Behind the plywood firewall of a small unmanned aeroplane runs a petrol engine, with the fuel tank on the other side. The firewall needs a cover against heat and flame. Positions are x from the centre line and z above the ground.

- Cover the pod's whole section: 143 mm half width at z 305, from z 207 to 566, inside a cowl wall 1.6 mm thick. The firewall itself ends at z 484; the opening above it must be shut too, and so must the firewall's three windows: 92 × 60 mm at (0, 280), 54 mm round at (−90, 358) and 44 × 34 mm at (0, 434).
- Leave room for five cowl cleats, 60 × 10 mm: outer faces at x ±134.5 (z 305), x ±127.5 (z 416) and z 214.5 (x 0).
- Pass four M6 engine bolts at x ±42, z 414 and 468; four M3 screws at x ±29, z 350 and 366; two 2.9 mm screws at x 84, z 294 and 380.
- Pass four 12 mm fittings at (−45, 335), (40, 335), (−22, 398) and (−16, 466).
- 40 a year.

Aluminium would melt in a fuel fire, so the sheet is 304 stainless. Up to z 484 it carries next to no bending load, because it is bonded flat to the firewall and clamped under the engine's mounts. That allows 0.38 mm there, and the whole shield weighs about 0.29 kg.

It is one flat laser-cut sheet with three angles welded to it. The outline stays 2 mm inside the pod's surface, which clears the cowl's wall by 0.4 mm. It runs on above the firewall to the top of the section and so closes the opening there. A plain sheet stands free over these top 80 mm: it resonates near 50 Hz, which the engine passes at 3,000 rpm, and cracks in time. So three upright stainless angles, 10 × 10 × 0.9 mm, are spot-welded to its engine side at x 0 and ±70 from z 456 to 548, each held to the firewall by a 2.9 × 9.5 mm tapping screw at z 470. They lift the sheet between them above 150 Hz, clear of the engine's 125 Hz at full speed, and add 0.04 kg.

Five notches, 61 mm long, go round the cleats, which can then be bonded straight to the wood. Fourteen holes repeat the firewall's pattern: 6.6 mm for the engine, 3.4 and 3.2 mm for the small screws, and 12 mm for the fittings. Three more, 3.2 mm, take the angles' screws; the firewall's designer is asked for a 2 mm pilot hole behind each.

CAD program (CadQuery, mm):

```python
"""Heat shield, drawn lying flat: x to port from the centre line, y is the height above the ground (the brief's z), and z runs forward through the sheet from its middle."""

import math
import cadquery as cq

TAP_CLEAR = 3.2
CLEAR = {3: 3.4, 4: 4.5, 5: 5.5, 6: 6.6, 8: 8.4}
POD = [
    (0, 0, 0, 0, 2, 2),
    (30, 43, 70, 40, 2, 2.1),
    (80, 71, 122, 63, 2.1, 2.2),
    (170, 102, 184, 86, 2.2, 2.3),
    (300, 127, 228, 99, 2.3, 2.5),
    (430, 139, 236, 104, 2.45, 2.65),
    (630, 146, 226, 106, 2.75, 2.8),
    (830, 149, 220, 108, 3.2, 2.9),
    (1035, 149, 236, 110, 3.9, 3),
    (1250, 147, 266, 108, 3.9, 3),
    (1460, 143, 261, 97, 4.3, 3),
    (1620, 143, 242, 56, 5.2, 3),
    (1780, 143, 222, 12, 6, 3),
]
CHINE = 305  # height of the seam between the shells
LEAN = 0.055  # both shells lean in from the seam
WALL = 2
POD_END = 1452
COWL_CLEATS = [(134.5, CHINE), (127.5, 416)]  # face and middle height of the side cleats
COWL_KEEL = 214.5  # face of the bottom cleat
CLEAT_L = 60
CLEAT_H = 10
LOOM_HOLES = {"servo": (-45, 335), "ignition": (40, 335), "fuel": (-22, 398), "choke": (-16, 466)}  # through the firewall
LOOM_D = 12
LUG_DROP = 10
ARM_TOP = 6
THRUST_Z = 441
SHIELD_T = 0.38
STIFFENER, STIFFENER_X, STIFFENER_Z = (10, 0.9), (-70, 0, 70), (456, 548)  # angles that hold the sheet above the firewall: leg and thickness; middle of each foot; lower and upper end
STIFFENER_SCREW_Z = 470
MOUNT_AT = (42, 27)
MOUNT_HOLES = [(i * MOUNT_AT[0], j * MOUNT_AT[1]) for i in (1, -1) for j in (1, -1)]
LEVER_DROP = 46
IGNITION_MODULE, IGNITION_AT, IGNITION_LUG = (42, 74, 26), (84, 337), (12, 2)  # behind the shield, away from the tank
BRACKET_SCREWS = (29, 21, 16)
BRACKET_Z = THRUST_Z - LEVER_DROP - ARM_TOP - LUG_DROP


def sin(degrees):
    return math.sin(math.radians(degrees))


def cos(degrees):
    return math.cos(math.radians(degrees))


POD_KNOTS = [math.sqrt(row[0]) for row in POD]


def pod_slopes(k):
    lo, hi = max(k - 1, 0), min(k + 1, len(POD) - 1)
    rates = [[(b - a) / (POD_KNOTS[j + 1] - POD_KNOTS[j]) for a, b in zip(POD[j][1:], POD[j + 1][1:])] for j in range(lo, hi)]
    weights = [POD_KNOTS[j + 1] - POD_KNOTS[j] for j in range(lo, hi)][::-1]
    return [sum(w * rate[i] for w, rate in zip(weights, rates)) / sum(weights) for i in range(5)]


def pod_row(y):
    """The row at any station, on smooth curves that close the nose like a paraboloid."""
    s = math.sqrt(max(y, 1e-4))
    k = min(sum(knot <= s for knot in POD_KNOTS), len(POD) - 1) - 1
    h = POD_KNOTS[k + 1] - POD_KNOTS[k]
    t = (s - POD_KNOTS[k]) / h
    return [(1 + 2 * t) * (1 - t) ** 2 * a + t * (1 - t) ** 2 * h * p + t * t * (3 - 2 * t) * b + t * t * (t - 1) * h * q
            for a, b, p, q in zip(POD[k][1:], POD[k + 1][1:], pod_slopes(k), pod_slopes(k + 1))]


def pod_point(y, turn, side):
    """A point on the outside: turn runs from 0 at the port seam to 180 at the starboard seam, over the top (side 1) or under the belly."""
    wide, high, deep, above, below = pod_row(y)
    high, n = (high, above) if side > 0 else (deep, below)
    r = (abs(cos(turn)) ** n + abs(sin(turn)) ** n) ** (-1 / n)
    z = high * sin(turn) * r
    return cq.Vector((wide - LEAN * z) * cos(turn) * r, y, CHINE + side * z)


def pod_normal(y, turn, side):
    here = pod_point(y, turn, side)
    return (pod_point(y + 0.01, turn, side) - here).cross(pod_point(y, turn + 0.01, side) - here).normalized() * side


def pod_arch(y, side, inset, count=24):
    """The half section at y of the surface that lies inset inside the pod, as points (x, z)."""
    points = []
    for k in range(count + 1):
        turn, station = 180 * k / count, y - inset * (y < 10)
        for _ in range(5):
            normal = pod_normal(station, turn, side)
            station = max(y + inset * normal.y, 0.01)
        p = pod_point(station, turn, side) - normal * inset
        points.append((p.x, p.z if 0 < k < count else CHINE))
    return points


def pod_section(y, inset):
    """The whole section at y, as a closed wire to extrude."""
    upper, lower = (pod_arch(y, side, inset) for side in (1, -1))
    lower = [upper[-1], *lower[-2:0:-1], upper[0]]
    return (
        cq.Workplane("XY")
        .spline(upper, parameters=list(range(len(upper))))
        .spline(lower, parameters=list(range(len(lower))))
        .close()
    )


def firewall_holes():
    """The holes that firewall and heat shield share: x, z, size."""
    return [(x, THRUST_Z + z, CLEAR[6]) for x, z in MOUNT_HOLES] + [(*at, LOOM_D) for at in LOOM_HOLES.values()] + [(*at, CLEAR[3]) for at in bracket_screws()]


def bracket_screws():
    x, drop, pitch = BRACKET_SCREWS
    return [(i * x, BRACKET_Z - drop + j * pitch / 2) for i in (1, -1) for j in (1, -1)]


def module_screws():
    return [(IGNITION_AT[0], IGNITION_AT[1] + s * (IGNITION_MODULE[1] + IGNITION_LUG[0]) / 2) for s in (1, -1)]


shield = pod_section(POD_END + 1, WALL).extrude(SHIELD_T / 2, both=True)

# room for the cowl's cleats
side_notches = (
    cq.Workplane("XY")
    .pushPoints([(s * x, z) for x, z in COWL_CLEATS for s in (1, -1)])
    .rect(2 * CLEAT_H + 1, CLEAT_L + 1)
    .extrude(SHIELD_T, both=True)
)
keel_notch = (
    cq.Workplane("XY")
    .center(0, COWL_KEEL)
    .rect(CLEAT_L + 1, 2 * CLEAT_H + 1)
    .extrude(SHIELD_T, both=True)
)
shield = shield.cut(side_notches).cut(keel_notch)

holes = cq.Workplane("XY")
for x, z, d in firewall_holes() + [(x, z, TAP_CLEAR) for x, z in module_screws()]:
    holes = holes.moveTo(x, z).circle(d / 2)
shield = shield.cut(holes.extrude(SHIELD_T, both=True))

(leg, thick), (low, high) = STIFFENER, STIFFENER_Z
for x in STIFFENER_X:  # each foot is spot-welded to the engine side, and its other leg stands out aft
    for middle, wide, deep in ((x, leg, thick), (x + (leg - thick) / 2, thick, leg)):
        shield = shield.union(
            cq.Workplane("XY", origin=(middle, (low + high) / 2, -SHIELD_T / 2 - deep))
            .box(wide, high - low, deep, centered=(True, True, False))
        )

screw_holes = (
    cq.Workplane("XY")
    .pushPoints([(x, STIFFENER_SCREW_Z) for x in STIFFENER_X])
    .circle(TAP_CLEAR / 2)
    .extrude(leg, both=True)
)
result = shield.cut(screw_holes)
```
